Design the piston for a double-acting gripper cylinder with a 25 mm hard-anodised bore, up to 8 bar, greased. It travels 5 mm between two stops that are 12.5 mm apart: in front the bore's flat floor, open in the middle to 12.6 mm; behind, a 14 mm boss on the cover. The front air port opens through the bore's wall within 1.6 mm of the floor and must stay open.

An 8 mm rod enters 4 mm deep from the front, seals in there with an O-ring in its own groove, and is pulled tight by an M4 countersunk screw from behind, with a 9 mm head. The rod runs in its own bush, is guided at its front end too, and keeps the piston central. A ring magnet, 23 × 16 × 2 mm, must ride on the piston for switches outside the cylinder, and must never take the blow of a stop. We make 400 a year.

Stops 12.5 mm apart and a 5 mm stroke fix the length at 7.5 mm. I turn it from free-cutting brass, which is non-magnetic and leaves the magnet's field free to reach the switches.

In front is a 15.95 mm hub, 2.5 mm high. The 2 mm magnet slips over it, is glued against the shoulder behind and lies 0.5 mm below the hub's face, so the hub alone meets the floor. The port stays open too: the full body starts 2.5 mm from the floor, and the 23 mm magnet leaves a ring 1 mm wide for the air.

The body is 24.7 mm, 0.15 mm clear of the bore all round, since the rod guides it and no wear band is needed. A groove 21.6 mm in diameter and 2.65 mm wide takes a 21.5 × 2 O-ring, squeezed to 1.7 mm.

The countersink is 9.6 mm across, which sinks the 9 mm screw head 0.3 mm below the rear face. The face around it meets the boss. Lands, groove, hub and rod socket are cut in one chucking, so they run true together.

CAD program (FreeCAD, mm):

```python
"""Piston. Along Z, down from the hub's face."""

import FreeCAD as App
import Part
from FreeCAD import Vector

CLEARANCE = {3: 3.4, 4: 4.5}
LEAD_IN = 0.3
BORE = 25
ROD_BORE = 8
PISTON_D, PISTON_L, PISTON_LAND = 24.7, 7.5, 1.2  # the rod, guided in its bush and at its front end, keeps it clear of the bore
PISTON_GROOVE_D = 21.6
PISTON_GROOVE_W = 2.65
HUB_D, HUB_L = 15.95, 2.5
ROD_IN_PISTON = 4
PISTON_SCREW, SINK_HEAD_D, HEAD_SUNK = (4, 8), 9, 0.3  # the head lies below the face that stops on the cover
SINK_D = SINK_HEAD_D + 2 * HEAD_SUNK
DOWN = Vector(0, 0, -1)


def hole(d, depth, mouth):
    """A hole down from z = 0, with a chamfered mouth."""
    bore = Part.makeCylinder(d / 2, depth, Vector(0, 0, 0), DOWN)
    return bore.fuse(Part.makeCone(d / 2 + mouth, d / 2, mouth, Vector(0, 0, 0), DOWN))


def groove(d, width, middle):
    """An O-ring's groove, down to diameter d, as a ring to cut away."""
    base = Vector(0, 0, middle - width / 2)
    return Part.makeCylinder(BORE / 2, width, base).cut(Part.makeCylinder(d / 2, width, base))


def countersunk_hole(d, sink_d, base, depth):
    """A hole up from base, with a 90 degree countersink."""
    sink = Part.makeCone(sink_d / 2, d / 2, (sink_d - d) / 2, base)
    return Part.makeCylinder(d / 2, depth, base).fuse(sink)


piston = Part.makeCylinder(HUB_D / 2, HUB_L, Vector(0, 0, 0), DOWN)
piston = piston.fuse(Part.makeCylinder(PISTON_D / 2, PISTON_L - HUB_L, Vector(0, 0, -HUB_L), DOWN)).removeSplitter()
rims = [e for e in piston.Edges if isinstance(e.Curve, Part.Circle)]
piston = piston.makeChamfer(
    LEAD_IN,
    [e for e in rims if e.Curve.Radius > PISTON_D / 2 - 0.01 or e.CenterOfMass.z > -0.01],
)
piston = piston.cut(groove(PISTON_GROOVE_D, PISTON_GROOVE_W, -HUB_L - PISTON_LAND - PISTON_GROOVE_W / 2))
piston = piston.cut(hole(ROD_BORE, ROD_IN_PISTON, LEAD_IN))
piston = piston.cut(countersunk_hole(CLEARANCE[PISTON_SCREW[0]], SINK_D, Vector(0, 0, -PISTON_L), PISTON_L))

result = piston.removeSplitter()
Part.show(result)
```
